Water arrives at a bath spout's nozzle from the side and must leave it as a calm, flat band. This part covers the nozzle's inlet and straightens the flow, about 20 l/min, ahead of a 47 × 3 mm slot.

Use the nozzle's top shoulder as datum; your rim lies on it and also closes the upper side of a rubber seal's groove. Out of the shoulder rises a round-ended tongue, 52.1 × 8.1 mm and 1 mm high, then 51.7 × 7.7 mm for another 0.5 mm. The joint is permanent. Nozzle and cap are pushed together through a round-ended port, 56 × 12 mm, whose upper rim is 1.3 mm above the datum. Beyond it is a chamber 57 × 20 mm with about 14 mm of height.

The chamber should drain as low as possible after use. Water reaches 70 °C, and the part is descaled now and then. We need 20,000 a year.

Passing the port limits the width, so the cap is a half-round barrel 11.6 mm wide on a 2 mm skirt. Its inside is 7.8 mm wide: it slips over the tongue's tip and then meets the wider part, which melts in an ultrasonic weld. Acetal moulds well and resists the hot water and mild acid cleaners.

Ten openings, five on each side, let the water in. Each is 7.4 mm long at the skirt. Together they have about twice the slot's area, so the slot controls the speed and the nozzle runs full. The ribs between them, about 1.6 mm wide, straighten the flow.

A ridge a little over 3 mm wide runs along the top. It covers the 3 mm slot, so no water can shoot straight through.

The openings reach down to the skirt, only 0.7 mm above the port's rim, so the chamber drains nearly to that rim. Pins in the mould's cavity shut on the core's roof and form them without slides.

CAD program (CadQuery, mm):

```python
"""Outlet cap. Water enters from both sides, under a ridge that covers the slot, and the ribs straighten it. The openings reach
down to the skirt, so that the waterway drains. The rim closes the seal's groove."""

import math

import cadquery as cq

PORT_L = 56
PORT_W = 12
PLAY = 0.2  # of mouldings in their seats, on the diameter
TONGUE_W = 7.8
SKIRT_H = 2
OPENINGS, OPENING_PITCH, OPENING_L, RIDGE_W = 5, 9, 7.4, 3.4  # in each of two rows; together twice the slot's area
STRAIGHT = PORT_L - PORT_W  # between the centres of the insert's round ends


def barrel(width):
    """A skirt with a half-round roof and domed ends."""
    r = width / 2
    x = STRAIGHT / 2
    d = r * math.sqrt(0.5)
    skirt = cq.Workplane("XY").slot2D(STRAIGHT + width, width).extrude(SKIRT_H)
    roof = (
        cq.Workplane("XY", origin=(0, 0, SKIRT_H))
        .moveTo(-x - r, 0)
        .threePointArc((-x - d, d), (-x, r))
        .lineTo(x, r)
        .threePointArc((x + d, d), (x + r, 0))
        .close()
        .revolve(180, (0, 0, 0), (1, 0, 0))
    )
    return skirt.union(roof)


plan = (
    cq.Sketch()
    .rarray(OPENING_PITCH, RIDGE_W + PORT_W / 2, OPENINGS, 2)
    .rect(OPENING_L, PORT_W / 2)
    .reset()
    .vertices()
    .fillet(0.8)
)
openings = cq.Workplane("XY", origin=(0, 0, SKIRT_H)).placeSketch(plan).extrude(PORT_W, taper=-1)

cap = barrel(PORT_W - 2 * PLAY).cut(barrel(TONGUE_W)).cut(openings)

result = cap
```
